- Closes a vacuum pot and lets the user watch the mix inside from above.
- Rests, through a soft gasket, on a round rim whose crown is a circle 282 mm across. It is laid on by hand, up to 5 mm off centre.
- The gasket will be made to suit this part's edge and covers both faces outward from 121 mm radius.
- One feed tube, 14 mm in diameter, passes through. It is clamped with 1.8 kN between soft washers 22.5 mm across and carries a gauge whose front stands 23 mm forward of the tube's axis. The tube's length will suit this part.
- Load: 1 bar over the whole area, for minutes at a time, daily.
- 5 to 50 °C, resin vapour, soapy water. Mass at most 1.8 kg.
- 3,000 a year.

Cast acrylic is clear, stiff and sold as thick sheet, so the part is a disc milled from it. Annealing afterwards removes cutting stress that vapour would turn into crazes.

Thickness follows from the load. On a 141 mm support radius, 20 mm gives 1.26 × 0.1 × (141/20)² = 6.3 MPa and about 1.1 mm of sag, at 1.64 kg. At 15 mm the stress would reach 11 MPa, too much for lasting load in resin vapour.

The disc is 297 mm across, so its flat face still backs the rim when laid 5 mm off centre.

A hole doubles the stress around it, so there is only one, 14.5 mm wide, leaving the tube 0.25 mm all round. It sits 100 mm back and 12 mm to the side of the centre. The gauge's front then stays 77 mm behind the middle, and the middle of the pot can be seen from straight above. Chamfers of 0.5 mm take the sharp edges off the rim and hole.

The hole sits that far back because of the stress. At 42 mm back, enough for the view, the plate would bear 5.9 MPa and the hole's edge 12 MPa, more than the 11 MPa refused above. At 100 mm back the plate bears 4.3 MPa and the edge about 9 MPa, the most in the lid. In 19 mm sheet the edge would bear a tenth more. The soft washers stay 9 mm clear of the gasket.

The model, in FreeCAD:

```python
"""Lid."""

import FreeCAD as App
import Part
from FreeCAD import Vector

LID_R, LID_T, LID_CHAMFER = 148.5, 20, 0.5  # the edge inside the gasket
PORT_X, PORT_Y, PORT_D, PORT_CHAMFER = 12, 100, 14.5, 0.5  # far back, where the plate bears less

lid = Part.makeCylinder(LID_R, LID_T)
rims = [e for e in lid.Edges if isinstance(e.Curve, Part.Circle)]
lid = lid.makeChamfer(LID_CHAMFER, rims)

port = Part.makeCylinder(PORT_D / 2, LID_T + 2, Vector(PORT_X, PORT_Y, -1))
lid = lid.cut(port)
port_rims = [
    e for e in lid.Edges
    if isinstance(e.Curve, Part.Circle) and e.Curve.Radius < PORT_D
]
lid = lid.makeChamfer(PORT_CHAMFER, port_rims)

result = lid
Part.show(result)
```
